Design the driven roller of a pair that cuts pasta sheets into fine noodles.

The datum is the middle between two side plates, with the gear side negative.

- Side plates: inner faces at ±75 mm, 1.2 mm thick, each with an 8 mm bearing hole.
- Driving roller: parallel, 15 mm away, 15.8 mm over its lands and 11.6 mm in its grooves. Grooves 1.7 mm wide are centred at -0.8 mm and every 3.2 mm.
- A comb with teeth 1.2 mm wide reaches to 5.95 mm from this roller's axis.
- A gear with an 8 mm bore and two flats 6.5 mm apart turns it. The gear lies between -77 and -82.8 mm and must not come off.
- Torque: up to 2 N·m, by hand.
- It touches dough, is brushed and never washed.
- The yearly need is 100,000.

The noodles' width sets everything here. The driving roller's grooves leave room for lands 1.5 mm wide with 0.1 mm on each side, so this roller has 1.5 mm lands and 1.7 mm grooves on the same 3.2 mm pitch, shifted by half a pitch. The lands are 2.1 mm high, taller than they are thick, and one burr would make neighbours rub. I therefore turn them from solid C45, lead-free for food, and chrome the roller.

Over the lands it measures 15.8 mm, which gives 0.8 mm of overlap. The grooves' root at 11.6 mm stays 0.15 mm below the comb.

The body fills the width but for 0.2 mm at each end. Plain 7.9 mm journals run in the plates; the free one ends at 78.8 mm, just outside its plate. The gear-side journal is longer, with flats 6.4 mm apart from 77 mm outward and a 6 mm groove for a clip beyond the gear.

The part in CadQuery (millimetres):

```python
"""Narrow idler."""

import cadquery as cq

WIDTH = 150
SIDE = WIDTH / 2
RIM = 5
ROLLER_D, END_PLAY = 24.8, 0.2  # ROLLER_D only makes the boxes that cut the flats wide enough
HALF = SIDE - END_PLAY
LEAD_IN = 0.5
PIN_BEARING = 8
PLAY = 0.1  # comes off each journal
GEAR_X = 77
GEAR_W = 5.8
CUTTER_GEAR = dict(flats=6.5)
CLIP_GROOVE = 6
CLIP_SLOT = 0.75
CLIP_X = GEAR_X + GEAR_W + 0.1
STUB_X = 85.5
PIVOT_L = 4
CUTTER_D = 15.8
GROOVE_ROOT = 11.6
NARROW = 1.6
SHEAR_GAP = 0.1


def grooves(noodle, idler=False):
    """Middles of a cutting roller's grooves; the idler's face the drive roller's lands."""
    count = int(HALF / noodle) + 1
    return [(k + 0.5) * noodle for k in range(-count, count) if k % 2 != idler]


def journal(d, start, end):
    """Corners of a journal with a chamfered end."""
    return [(d / 2, start), (d / 2, end - LEAD_IN), (d / 2 - LEAD_IN, end)]


def rings(root, width, middles):
    """Rings around the axis, from the root diameter outwards."""
    return (
        cq.Workplane("XZ")
        .pushPoints([((root + CUTTER_D) / 2, z) for z in middles])
        .rect(CUTTER_D, width)
        .revolve(360, (0, 0, 0), (0, 1, 0))
    )


def flatted(shaft, across, start, end):
    """Two flats between start and end along the axis."""
    flats = (
        cq.Workplane("XY", origin=(0, 0, min(start, end)))
        .rarray(1, across + RIM, 1, 2)
        .rect(ROLLER_D, RIM)
        .extrude(abs(end - start))
    )
    return shaft.cut(flats)


def solid_profile(profile, bore=0):
    return [(bore / 2, profile[0][1]), *profile, (bore / 2, profile[-1][1])]


GEAR_STUB = journal(PIN_BEARING - PLAY, HALF, STUB_X)
IDLER_STUB = journal(PIN_BEARING - PLAY, HALF, HALF + PIVOT_L)
noodle = NARROW

blank = [(r, -z) for r, z in GEAR_STUB[::-1]] + [(CUTTER_D / 2, -HALF), (CUTTER_D / 2, HALF)] + IDLER_STUB
roller = (
    cq.Workplane("XZ")
    .polyline(solid_profile(blank))
    .close()
    .revolve(360, (0, 0, 0), (0, 1, 0))
    .cut(rings(GROOVE_ROOT, noodle + SHEAR_GAP, grooves(noodle, idler=True)))
    .cut(rings(CLIP_GROOVE, CLIP_SLOT, [-CLIP_X - CLIP_SLOT / 2]))
)

result = flatted(roller, CUTTER_GEAR["flats"] - PLAY, -GEAR_X, -STUB_X)
```
